A lineman turns our switch with a removable folding handle. The spindle takes his torque through the wall of a recessed pocket to the drive lever inside.

The datum is the outer face of the pocket's bronze bush. Its 25 mm bore runs 9 mm inward, and its flange is 40 mm across. The lever's hub begins 9.2 mm inward, with a 20 mm bore and a 6 mm cross pin at 18 mm. The switch shaft's end fills the same bore from 28 mm on, and turns separately.

Outside, the handle needs a drive that pulls straight off. The spindle rests in two positions 90° apart, and from both the handle must go back on within 30° of level. Stay within 22 mm of the datum, as the handle's link passes above.

Load is 65 N m, from 300 N at the grip, acting 160 mm outside the datum. The pocket is damp, and the switch may wait years. Make 600 a year.

Torque comes in at one end and leaves through a pin at the other, with a bearing between, so this is a stepped, turned part. I use 17-4PH because plating would wear off the drive faces and the journal, and rust could then seize the bush. It is also much harder than 304, which helps the corners.

The drive is a milled hexagon, 19 mm across flats and 16 mm long. Its 60° steps always offer a position within 30° of level. A bevelled crown leads the handle on. At the hexagon's foot the bending is 300 N x 157 mm = 47 N m, or about 66 MPa.

A 30 mm collar, 3 mm thick, bears on the bush's flange and stops the spindle from going inward. The 24.92 mm journal fills the bush's 9 mm.

Inside, a 19.96 mm stub fits the lever's hub closely and is cross-drilled for the pin. It ends at 27 mm, 1 mm short of the switch shaft, so the two never rub.

The part in OpenSCAD (millimetres):

```openscad
// Handle spindle. z points outward; z = 0 is the pivot of the fitted handle, 35 mm outside the bush's outer face.

$fn = 96;

WIDTH = 1800;
HX = WIDTH / 2;
SHEET = 3;
ROD_CHAMFER = 1;
JOURNAL_PLAY = 0.08;
POCKET_DEPTH = 52;
POCKET_X = HX - SHEET - POCKET_DEPTH;
JOURNAL_D = 25;
STUB_D = 20;
LEVER_X = 813;
LEVER_L = 29;
STUB_IN = 10;
SPINDLE_PIN_X = 833;
HANDLE_X = 886;
eps = 0.01;

// Revolves (radius, z) corners about z.
module lathe(profile) {
    rotate_extrude() polygon(profile);
}

module hexagon(across) {
    circle(d = across / cos(30), $fn = 6);
}

BUSH_FLANGE = 3;
SPINDLE_PIN = 6;
HEX_AF = 19;
HEX_L = 16;
SPINDLE_COLLAR = 3;
HEX_FOOT = POCKET_X + SHEET + BUSH_FLANGE + SPINDLE_COLLAR - HANDLE_X;

collar_r = 15;
crown = HEX_AF / 2 - 1;
bevel = 4;
hub_play = 0.04;
top = HEX_FOOT + HEX_L;
collar = HEX_FOOT - SPINDLE_COLLAR;
step = LEVER_X + LEVER_L - HANDLE_X;
end = LEVER_X + STUB_IN + 1 - HANDLE_X;
journal = (JOURNAL_D - JOURNAL_PLAY) / 2;
stub = (STUB_D - hub_play) / 2;

difference() {
    union() {
        // hexagon with a turned bevel on its crown
        difference() {
            translate([0, 0, HEX_FOOT - eps])
                linear_extrude(HEX_L + eps) hexagon(HEX_AF);
            lathe([
                [crown - eps, top + eps],
                [crown + bevel, top + eps],
                [crown + bevel, top - bevel]
            ]);
        }

        // stub, journal and collar
        lathe([
            [0, end],
            [stub - ROD_CHAMFER, end],
            [stub, end + ROD_CHAMFER],
            [stub, step],
            [journal, step],
            [journal, collar],
            [collar_r, collar],
            [collar_r, HEX_FOOT],
            [0, HEX_FOOT]
        ]);
    }

    // pin hole
    translate([0, 0, SPINDLE_PIN_X - HANDLE_X])
        rotate([90, 0, 0])
            cylinder(d = SPINDLE_PIN, h = 2 * STUB_D, center = true);
}
```
